Ultrasonic discs throw up fountains of disinfectant, and this part must stop the splashes while the mist escapes round it into a duct above. The datum lies midway between two screw holes, 90 to each side, on the ears of the disc block: the block is 150 wide and rises 16, its discs cover 55 to each side and 31 fore and aft, the liquid stands at 45, and a 4.5 mm cable climbs 20 to the left and 38 behind. The duct's mouth is 64 across, 114.5 up and centred 10 ahead; only spray loads the part, it is always wet, and 600 are needed a year.

Constant contact with disinfectant calls for stainless 316. Spray weighs little, so 1 mm sheet is enough, laser-cut, folded to a hat and passivated.

The roof is 76 deep, from 43 ahead to 33 behind. It covers the discs with 12 to spare at the front and 2 at the back, and passes the climbing cable by nearly 3. Its top is 96.5 up, about 50 above the liquid and 18 below the duct. Round the duct's rim that leaves π × 64 × 18 = 3,620 mm², more than the duct's own 3,220, so the baffle doesn't throttle the mist.

The duct sets the roof's front edge. Its mouth reaches 10 + 32 = 42 ahead. A roof that reached 33 both ways would leave 9 of the mouth open to the liquid, and a drop that leaves the front discs' edge leaning 3 to 8 degrees forward would fly straight in. With the edge at 43, such a drop must lean 13 degrees to pass it, and is then 47 ahead at the mouth's height, 5 clear of it. The longer side must face forward: turned round, the roof would lie 7 over the cable's path, which shows the fitter the mistake.

The legs stand 158 apart outside and clear the block by 3 on each side. They are only 30 wide, so air can cross the liquid beside them. Their feet turn outward by 19 and have 4.5 holes, so they share the block's own screws.

The part in build123d (millimetres):

```python
"""Baffle."""

from build123d import *

SIDES = (1, -1)
CLEAR = {3: 3.4, 4: 4.5, 5: 5.5, 6: 6.6}  # clearance holes
BEND_R = 1.5


def pair(x, y):
    return [(i * x, y) for i in SIDES]


LIGHT_WALL = 2.5
BASIN_Z = 22
BASIN_FLOOR, BOSS_H = BASIN_Z + LIGHT_WALL, 12
BLOCK_SCREWS = pair(90, 0)
EAR_T = 2
BAFFLE_W = 158
BAFFLE_L = 76
BAFFLE_Y = -5  # the roof's middle lies ahead of the screws, so that its front edge covers the duct's mouth
BAFFLE_TOP = 135
BAFFLE_T = 1
BAFFLE_LEG = 30
BAFFLE_FOOT = 19


def level(z):
    return Plane.XY.offset(z)


def front(y):
    """Seen from the front: x across, z up; it faces -y."""
    return Plane.XZ.offset(-y)


def outline(corners):
    """A polygon; a third number rounds that corner."""
    with BuildSketch() as s:
        Polygon(*[c[:2] for c in corners], align=None)
        for x, y, r in (c for c in corners if len(c) == 3):
            fillet(s.vertices().sort_by_distance((x, y, 0))[0], r)
    return s.sketch


def circles(d, *points):
    with BuildSketch() as s:
        with Locations(*(points or [(0, 0)])):
            Circle(d / 2)
    return s.sketch


def rects(w, h, r=0, *points):
    with BuildSketch() as s:
        with Locations(*(points or [(0, 0)])):
            if 2 * r >= min(w, h):
                SlotOverall(max(w, h), min(w, h), rotation=90 * (h > w))
            elif r:
                RectangleRounded(w, h, r)
            else:
                Rectangle(w, h)
    return s.sketch


def strip(points, t, r):
    """The section of bent sheet: one face runs through the points, the metal lies to its left, r is the inside radius."""
    ways = [(Vector(b) - Vector(a)).normalized() for a, b in zip(points, points[1:])]
    lefts = [Vector(-w.Y, w.X) for w in ways]
    near, far = [points[0]], [tuple(Vector(points[0]) + lefts[0] * t)[:2]]
    for point, a, b in zip(points[1:-1], lefts, lefts[1:]):
        radii = (r + t, r) if a.cross(b).Z > 0 else (r, r + t)
        near.append((*point, radii[0]))
        far.append((*tuple(Vector(point) + (a + b) * (t / (1 + a.dot(b))))[:2], radii[1]))
    return outline([*near, points[-1], tuple(Vector(points[-1]) + lefts[-1] * t)[:2], *far[::-1]])


def hat(w, h, foot, t):
    """A hat section, w x h outside, that stands on its feet."""
    return strip([(-w / 2 - foot, 0), (t - w / 2, 0), (t - w / 2, h - t), (w / 2 - t, h - t), (w / 2 - t, 0), (w / 2 + foot, 0)], t, BEND_R)


BOSS_TOP = BASIN_FLOOR + BOSS_H
w = BAFFLE_W
l = BAFFLE_L
h = BAFFLE_TOP - BOSS_TOP - EAR_T
t = BAFFLE_T
leg = BAFFLE_LEG
foot = BAFFLE_FOOT
screws = BLOCK_SCREWS
hole = CLEAR[4]

with BuildPart() as p:
    extrude(front(0) * hat(w, h, foot, t), leg / 2, both=True)
    extrude(level(h) * rects(w - 2 * (BEND_R + t), l, 8, (0, BAFFLE_Y)), -t)
    extrude(circles(hole, *screws), t, mode=Mode.SUBTRACT)

result = p.part
```
